- Closes the back of a shield round two stacked SFP ports and backs up the connector inside it.
- Datum (mm): x back from the ports' mouth, y from the centre, z up from the host board.
- Shield: ends at x 60; outer faces at y ±7.25 and z 24.2.
- Five catches on the shield, 1.4 wide, rise 0.28 outward and end at x 57.42, facing the mouth: at z 6.7 and 19.3 on each side, and at y 0 on top.
- Connector: its back lies at x 60.25 and pushes rearward with up to 34 N when a module goes in.
- Board: three plated holes of 1.05 at x 60.425, y -3, 0 and 3. The shield goes in with one press stroke, without solder.
- Quantity: 300,000 a year.

The cover has to slide on from behind, hold 34 N and join the board's ground. One piece of nickel silver strip, 0.25 thick, does all three. It comes from a progressive die, which suits 300,000 a year.

The wall's inner face lies at x = 60.3, only 0.05 behind the connector, so the connector hardly moves when a module is pushed in. Three flanges fold forward over the shield's sides and top. They stop short of the corners and have sloping ends, so they fold without meeting.

Each catch gets a window 1.9 wide with its front edge at x = 57.4. The flange rides over the ramp and drops, and that edge then holds the cover on. Five catches share the push at about 7 N each. Relieved corners leave the bearing edge straight.

Three pins are cut in the plane of the wall. They are 1.25 across the eye for holes of 1.05, with shoulders that stop on the board.

The part in CadQuery (millimetres):

```python
"""Rear cover."""

import math
import cadquery as cq

T, R = 0.25, 0.3  # sheet, inside bend radius
BEND = R + T
PORT_W, PORT_H = 14.0, 8.95
SEPARATOR_H = 5.8
L, W, H = 60.0, PORT_W + 2 * T, 2 * (PORT_H + T) + SEPARATOR_H
MID = H / 2
NOTCH_H = 2.0
PIN, SHOULDER_W = (2.75, 1.25, 0.7, 0.6), 1.7  # length, width, neck, eye: for plated holes of 1.05
COVER_Y = W / 2 - R
WINDOW_L = 1.5
RELIEF_D = 0.35
COVER_Z = H - R  # where its top bend begins
LAP_X, LAP_Y, LAP_Z = 55.6, COVER_Y - T, COVER_Z - T  # the flanges stop short of the corners
CATCH_X, CATCH_ZS, LAP_WINDOW_W = 57.4, (6.7, 19.3), 1.9
MITRE_TOP, MITRE_SIDE = 2.3, 1.8
REAR_PIN_YS = (-3.0, 0, 3.0)


def fold(plane, origin, length):
    """A right-angle bend along the plane's normal, from its +x to its +y."""
    c = math.sqrt(0.5)
    return (
        cq.Workplane(plane, origin=origin)
        .moveTo(R, 0)
        .lineTo(BEND, 0)
        .threePointArc((BEND * c, BEND * c), (0, BEND))
        .lineTo(0, R)
        .threePointArc((R * c, R * c), (R, 0))
        .close()
        .extrude(length)
    )


def needle_eye(plane, origin, length, width, neck, eye):
    """A press-fit pin that hangs from y = 0."""
    return (
        cq.Workplane(plane, origin=origin)
        .moveTo(-neck / 2, 0)
        .lineTo(neck / 2, 0)
        .lineTo(neck / 2, -0.12 * length)
        .threePointArc((width / 2, -0.48 * length), (neck / 2, -0.84 * length))
        .lineTo(neck / 6, -length)
        .lineTo(-neck / 6, -length)
        .lineTo(-neck / 2, -0.84 * length)
        .threePointArc((-width / 2, -0.48 * length), (-neck / 2, -0.12 * length))
        .close()
        .moveTo(0, -0.48 * length)
        .ellipse(eye / 2, 0.3 * length)
        .extrude(T)
    )


def catch_window(plane, origin, width):
    """Its bearing edge lies on x = 0, with relieved corners."""
    r, w = RELIEF_D / 2, width / 2
    return (
        cq.Workplane(plane, origin=origin)
        .moveTo(0, -w)
        .lineTo(0, w)
        .threePointArc((r, w + r), (2 * r, w))
        .lineTo(WINDOW_L, w)
        .lineTo(WINDOW_L, -w)
        .lineTo(2 * r, -w)
        .threePointArc((r, -w - r), (0, -w))
        .close()
        .extrude(T)
    )


def back_face():
    """The rear wall, in y and z."""
    x = L + R
    wall = (
        cq.Workplane("YZ", origin=(x, 0, T))
        .box(2 * COVER_Y, LAP_Z - T, T, centered=(True, False, False))
        .union(
            cq.Workplane("YZ", origin=(x, 0, T))
            .box(2 * LAP_Y, COVER_Z - T, T, centered=(True, False, False))
        )
    )
    for y in REAR_PIN_YS:
        shoulder = cq.Workplane("YZ", origin=(x, y, 0)).box(
            SHOULDER_W, T, T, centered=(True, False, False)
        )
        wall = wall.union(shoulder).union(needle_eye("YZ", (x, y, 0), *PIN))
    return wall


def side_lap():
    y = COVER_Y + BEND
    lap = (
        cq.Workplane("XZ", origin=(0, y, 0))
        .polyline([(LAP_X, T), (L, T), (L, LAP_Z), (LAP_X, LAP_Z - MITRE_SIDE)])
        .close()
        .extrude(T)
        .edges("|Y")
        .edges("<X")
        .fillet(T)
    )
    for z in CATCH_ZS:
        lap = lap.cut(catch_window("XZ", (CATCH_X, y, z), LAP_WINDOW_W))
    return lap


def top_lap():
    z = COVER_Z + R
    return (
        cq.Workplane("XY", origin=(0, 0, z))
        .polyline([(L, -LAP_Y), (L, LAP_Y), (LAP_X, LAP_Y - MITRE_TOP), (LAP_X, MITRE_TOP - LAP_Y)])
        .close()
        .extrude(T)
        .edges("|Z")
        .edges("<X")
        .fillet(T)
        .cut(catch_window("XY", (CATCH_X, 0, z), LAP_WINDOW_W))
    )


notch = cq.Workplane("XY", origin=(L, COVER_Y, MID)).box(2 * BEND, 2 * BEND, NOTCH_H)
sides = (
    fold("XY", (L, COVER_Y, T), LAP_Z - T)
    .cut(notch)
    .union(side_lap())
    .mirror("XZ", union=True)
)

result = (
    back_face()
    .union(sides)
    .union(fold("XZ", (L, LAP_Y, COVER_Z), 2 * LAP_Y))
    .union(top_lap())
)
```
